The body side of a toy robot's left forearm. It forms the elbow with the upper arm and half of the wrist's socket. Datum: the elbow axis at the forearm's seam; "out" is away from the robot.

- Upper arm: barrel of 13 mm radius, 8.2 mm to each side of the seam, bore 8.3 mm, with an 8 x 1.5 mm O-ring on each flank. Pockets in the flanks, radii 6 to 10.9 mm, span 126°; the elbow must stop in them after 90°.
- Outer half: a seat for an 8 mm pivot, 9.45 out, with a piloted screw boss inside from 10.25; piloted 4.4 mm spigot 9 back, 38 down.
- Hand: 9 mm ball, 1 forward, 34 down, 2.7 out; its 7.4 mm neck leaves 22° inward.
- Lifted by the hand: 8.3 N, 82 mm from the elbow.
- Screws must not show from outside. 100,000 a year.

One screw can close the elbow and set its friction if the pivot is part of this half. So a hollow pivot, 8.1 mm at its root, runs through the upper arm and enters the outer half by 0.8 mm. The screw lies deep inside it, reached from the body side. Between barrel and cheek I leave 1.25 mm, which squeezes each 1.5 mm O-ring.

Lifting the robot by its hand gives 8.3 N x 82 mm = 0.68 N m, half of it on this side. The stop peg stands 8.45 mm off the axis, so it takes 40 N; its sector spans 36° and has about 18 mm² left round its core, 2.2 MPa in shear.

ABS, injection moulded with 1.8 mm walls, is enough for that. The ball's centre lies beyond the seam, so this half has only a shallow cup, 1.9 mm deep. The second screw, beside the ball, closes it. The cuff's mouth is cut at the wrist's 22°.

The model, in CadQuery:

```python
"""Left forearm inner.

It lies as in its mould, with the elbow's axis at the origin: u (X) points back, v (Y) up along the forearm, w (Z) out along the pull, with the seam at w = 0.
"""

import math
import cadquery as cq

WALL = 1.8
DRAFT, LEAST_DRAFT = 1.0, 0.6
SHUT_OFF = 3.0  # lean of a window's edges, along which core and cavity shut on each other
PLAY = 0.3  # on the diameter of a running fit
CLEAR_D, WELL_D = 2.6, 5.0
BOSS_D, WELL_BOSS_D = 4.6, 7.4
SPIGOT, SEAT = 1.0, 2.6  # a boss enters its mate by SPIGOT; the screw's head lies SEAT from the seam
PIVOT_D = 8.0  # knee, shoulder lift and elbow
PIVOT_SEAT_D, PIVOT_ENTERS, PIVOT_FLOOR = 11, 0.8, 1.8  # the tube that a pivot's end enters and an O-ring lies on, and the floor under the screw's head
RING_GAP = 1.25  # the gap that squeezes the friction O-rings


def tan(degrees):
    return math.tan(math.radians(degrees))


def polar(radius, degrees):
    return radius * math.cos(math.radians(degrees)), radius * math.sin(math.radians(degrees))


def pairwise(items):
    return list(zip(items, items[1:]))


def inset(points, by):
    """The outline with every side moved inward."""
    turn = math.copysign(1, sum(a[0] * b[1] - a[1] * b[0] for a, b in pairwise([*points, points[0]])))
    ways = [(cq.Vector(*b) - cq.Vector(*a)).normalized() for a, b in pairwise([points[-1], *points, points[0]])]
    moves = [(a + b) * (turn * by / (1 + a.dot(b))) for a, b in pairwise(ways)]
    return [(u - move.y, v + move.x) for (u, v), move in zip(points, moves)]


def block(points, w0, w1, draft):
    """An outline at w0, drawn out to w1 and widening on the way by its draft."""
    levels = ((w0, 0), (w1, -abs(w1 - w0) * tan(draft)))
    a, b = [[cq.Vector(u, v, w) for u, v in inset(points, by)] for w, by in levels]
    sides = [[a[k - 1], a[k], b[k], b[k - 1]] for k in range(len(points))]
    faces = [cq.Face.makeFromWires(cq.Wire.makePolygon(ring, close=True)) for ring in (a, *sides, b)]
    return cq.Workplane(obj=cq.Solid.makeSolid(cq.Shell.makeShell(faces)))


def post(at, d, w0, w1, draft=LEAST_DRAFT):
    """A round post, d across at w0 and widening toward w1 by its draft."""
    length = abs(w1 - w0)
    cone = cq.Solid.makeCone(d / 2, d / 2 + length * tan(draft), length, cq.Vector(*at, w0), cq.Vector(0, 0, math.copysign(1, w1 - w0)))
    return cq.Workplane(obj=cone)


def turned(profile, at=(0, 0), side=1):
    """A profile of (radius, w) turned about the pull."""
    return cq.Workplane("XZ", origin=(*at, 0)).polyline([(r, side * w) for r, w in profile]).close().revolve(360, (0, 0), (0, 1))


def eased(rows, count):
    """Rows at even steps, on curves that pass through the given ones and never overshoot them."""
    steps = [math.hypot(b[0] - a[0], max(abs(q - p) for p, q in zip(a[1:], b[1:]))) for a, b in pairwise(rows)]
    rates = [[(q - p) / step for p, q in zip(a, b)] for (a, b), step in zip(pairwise(rows), steps)]
    slopes = [rates[0], *([2 * p * q / (p + q) if p * q > 0 else 0 for p, q in zip(a, b)] for a, b in pairwise(rates)), rates[-1]]
    run, out = [0], []
    for step in steps:
        run.append(run[-1] + step)
    for i in range(count):
        s = run[-1] * i / (count - 1)
        k = min(sum(r <= s for r in run), len(steps)) - 1
        t, h = (s - run[k]) / steps[k], steps[k]
        out.append([(1 + 2 * t) * (1 - t) ** 2 * a + t * (1 - t) ** 2 * h * p + t * t * (3 - 2 * t) * b + t * t * (t - 1) * h * q
                    for a, b, p, q in zip(rows[k], rows[k + 1], slopes[k], slopes[k + 1])])
    return out


def grown(rows, grow, count):
    """Even rows (v, u0, u1, height) of the surface that lies grow outside the given one."""
    fine = eased(rows, 300)
    along, low, high = [r[0] for r in fine], rows[0][0], rows[-1][0]

    def row_at(v):
        k = min(max(sum(a <= v for a in along), 1), len(fine) - 1)
        t = (v - along[k - 1]) / (along[k] - along[k - 1])
        return [a + t * (b - a) for a, b in zip(fine[k - 1], fine[k])]

    out, pick = [], max if grow > 0 else min
    for v, *_ in eased(rows, count):
        v += grow * (2 * (v - low) / (high - low) - 1)
        near = [(row_at(v + grow * s), grow * c) for c, s in (polar(1, a) for a in range(-90, 91, 3)) if low - 1e-6 <= v + grow * s <= high + 1e-6]
        out.append((v, -pick(by - r[1] for r, by in near), pick(r[2] + by for r, by in near), pick(r[3] + by for r, by in near)))
    return out


def section(row, look, past, tilt):
    """Half the outline at one row, from seam to seam; it leans in for draft and starts a little past the seam."""
    v, u0, u1, high = row
    crown = u0 + (u1 - u0) * look[2]

    def point(end, s, t):
        w = t * (high + past) - past
        return cq.Vector(crown + (end - crown) * s - math.copysign(w * tan(DRAFT) * s, end - crown), v + w * tilt, -w)

    quarters = [[point(end, s, t) for s, t in ((1, 0), (0.995, p / 2), (0.95, p), (0.5 + q / 2, 0.5 + p / 2), (q, 0.93))] for end, (p, q) in zip((u0, u1), look)]
    spots = [*quarters[0], point(u0, 0, 1.07), *quarters[1][::-1]]
    edges = [cq.Edge.makeBezier(spots[k:k + 3]) for k in range(0, 10, 2)]
    return cq.Wire.assembleEdges([*edges, cq.Edge.makeLine(spots[-1], spots[0])])


def form(shape, grow=0.0):
    """The inner half of a sculpted body, grown or shrunk all round.

    shape: (look, rows). A row is (v, u0, u1, height at -w).
    A look is (quarter at u0, quarter at u1, place of the crown); a quarter is the two corners of a facet.
    """
    look, rows = shape
    rows = grown(rows, grow, 4 * len(rows) + 4)
    low, high = rows[0][0], rows[-1][0]
    wires = [section(r, look, 1 - grow / 4, tan(DRAFT) * (low + high - 2 * r[0]) / (high - low)) for r in rows]
    return cq.Workplane(obj=cq.Solid.makeLoft(wires))


ARM_THICK = 8
ELBOW_CHEEK = ARM_THICK + 0.2 + RING_GAP
ELBOW_RANGE, ELBOW_PEG, ELBOW_ARC = 90, 18, (6.3, 10.6)  # the stop pegs' half angle and radii
FOREARM = (((0.5, 0.55), (0.55, 0.5), 0.5), (
    (-59, -16, 14, 14.5), (-43, -16.2, 14.2, 14.8), (-34, -17.5, 17.8, 15), (-22, -19.5, 21.5, 16), (-10, -20.5, 20.5, 17),
    (0, -19.5, 17.8, 16.5), (5, -16.5, 16.8, 15.5), (10.5, -10, 15.4, 14)))
ELBOW_DISC = 18.5
WRIST, WRIST_TILT, WRIST_BALL_D, WRIST_NECK_D, WRIST_NECK = (-1, -47, -2.5), 22, 9, 7.4, 14  # the ball and its neck
WRIST_SCREW = (9, -38)

# In the middle of the cuff's mouth, with v along the wrist's axis.
WRIST_FRAME = cq.Plane(WRIST, (1, 0, 0), (0, -math.sin(math.radians(WRIST_TILT)), math.cos(math.radians(WRIST_TILT))))


def wrist_neck(grow=0.0):
    """(radius, v) of the hand's neck, where it tapers to the ball."""
    return [(WRIST_NECK_D / 2 + grow, 8), (2.9 + grow, 10.5), (2.9 + grow, WRIST_NECK - 1), (0, WRIST_NECK - 1)]


def elbow_disc(sink=0.0):
    top, edge = ELBOW_DISC - sink, 14.6 - sink
    face = [(edge - 2.2, top - 1), (edge - 3.6, top), (0, top + 0.3)] if sink else [(edge - 3, top - 1.2), (8, top - 1), (7, top), (0, top)]
    return turned([(0, 4 - sink), (edge, 4 - sink), (edge - 0.4, top - 4), *face], side=-1)


def forearm_openings():
    """The elbow's slot, the cuff's slanting mouth and the notch for the wrist."""
    elbow = block([(-30, -16), (-10, -16), (8, 1.5), (11.3, 6.5), (11.3, 25), (-30, 25)], -(ARM_THICK + 1.1), 2, SHUT_OFF)
    mouth = cq.Workplane(WRIST_FRAME).center(0, -10).box(60, 20, 60)
    half = (WRIST_NECK_D + PLAY) / 2
    reach = WRIST[2] + 6.5 * tan(WRIST_TILT) - 0.55
    notch = (
        cq.Workplane("XZ", origin=(WRIST[0], WRIST[1] + 6.5, reach))
        .moveTo(-half, 3)
        .lineTo(-half, 0)
        .threePointArc((0, -half), (half, 0))
        .lineTo(half, 3)
        .close()
        .extrude(2, both=True)
    )
    return [elbow, mouth, notch]


def make_left_forearm_inner():
    """Both screws go in from the inner side; the lower one closes two cups on the wrist's ball."""
    centre, cheek, middle = WRIST_FRAME.toWorldCoords((0, WRIST_NECK, 0)), ELBOW_CHEEK, 270 + ELBOW_RANGE / 2
    cup = (centre.x, centre.y)
    cuff = cq.Workplane("YZ").polyline([(-36, 3), (-36.4, -22), (-60, -22), (-60, 3)]).close().extrude(25, both=True)
    peg_foot = block([polar(r, middle + turn) for r, turn in ((4.6, -ELBOW_PEG - 3), (11.2, -ELBOW_PEG - 1), (11.2, ELBOW_PEG + 1), (4.6, ELBOW_PEG + 3))], -(cheek + 0.3), -25, LEAST_DRAFT)
    v0, v1 = WRIST[1] + 5.9, WRIST[1] + 7.1
    rib = block([(-25, v0), (25, v0), (25, v1), (-25, v1)], 3, -25, LEAST_DRAFT)
    inside = [post(WRIST_SCREW, WELL_BOSS_D, 3, -45), post((0, 0), PIVOT_SEAT_D, -cheek, -25, DRAFT), peg_foot, post(cup, 8.4, 3, -25), rib]

    arm = form(FOREARM).union(form(FOREARM, 1.7).intersect(cuff)).union(elbow_disc())
    for room in (form(FOREARM, -WALL), elbow_disc(WALL)):
        for part in inside:
            room = room.cut(part)
        arm = arm.cut(room)

    beyond_seam = cq.Workplane("XY").box(200, 200, 30, centered=(True, True, False))
    neck_way = cq.Workplane(WRIST_FRAME).polyline([(0, 8), *wrist_neck(0.25)]).close().revolve(360, (0, 0), (0, 1))
    ball = cq.Workplane("XY", origin=centre.toTuple()).sphere((WRIST_BALL_D + 0.2) / 2)
    for cutter in (beyond_seam, *forearm_openings(), neck_way, ball, post(cup, 3.2, centre.z, -13, -DRAFT)):
        arm = arm.cut(cutter)

    r0, r1 = ELBOW_ARC
    a0, a1 = middle - ELBOW_PEG, middle + ELBOW_PEG
    stop = (
        cq.Workplane("XY", origin=(0, 0, -(cheek + 0.6)))
        .moveTo(*polar(r0, a0))
        .lineTo(*polar(r1, a0))
        .threePointArc(polar(r1, middle), polar(r1, a1))
        .lineTo(*polar(r0, a1))
        .threePointArc(polar(r0, middle), polar(r0, a0))
        .close()
        .extrude(cheek + 0.6 - (ARM_THICK - 1.4))
    )
    arm = arm.union(stop)
    arm = arm.cut(post(polar(sum(ELBOW_ARC) / 2, middle), 2.6, 0, -(ELBOW_DISC - WALL - 0.6), -DRAFT))  # cores the stop peg

    # A hollow pivot, from the cheek of the half at -w to its seat in the other half, with a lead-in at its tip.
    root, tip, radius = -cheek - 0.5, cheek + PIVOT_ENTERS, (PIVOT_D + 0.1) / 2
    end = radius - (tip - root) * tan(LEAST_DRAFT)
    pivot_tube = turned([(0, root), (radius, root), (end, tip - 0.4), (end - 0.4, tip), (0, tip)])
    floor = tip - PIVOT_FLOOR
    pivot_well = turned([(0, cheek + 2), (CLEAR_D / 2, cheek + 2), (CLEAR_D / 2, floor), (WELL_D / 2 - 0.15, floor), (WELL_D / 2 - 0.15 + 60 * tan(LEAST_DRAFT), floor - 60), (0, floor - 60)])

    # Well, clearance hole and the socket for the other half's spigot.
    screw_seat = turned(
        [(0, -1), (BOSS_D / 2, -1), (BOSS_D / 2, SPIGOT), (CLEAR_D / 2, SPIGOT), (CLEAR_D / 2, SEAT), (WELL_D / 2, SEAT), (WELL_D / 2 + 47 * tan(LEAST_DRAFT), SEAT + 47), (0, SEAT + 47)],
        WRIST_SCREW, -1)
    return arm.union(pivot_tube).cut(pivot_well).cut(screw_seat)


result = make_left_forearm_inner()
```
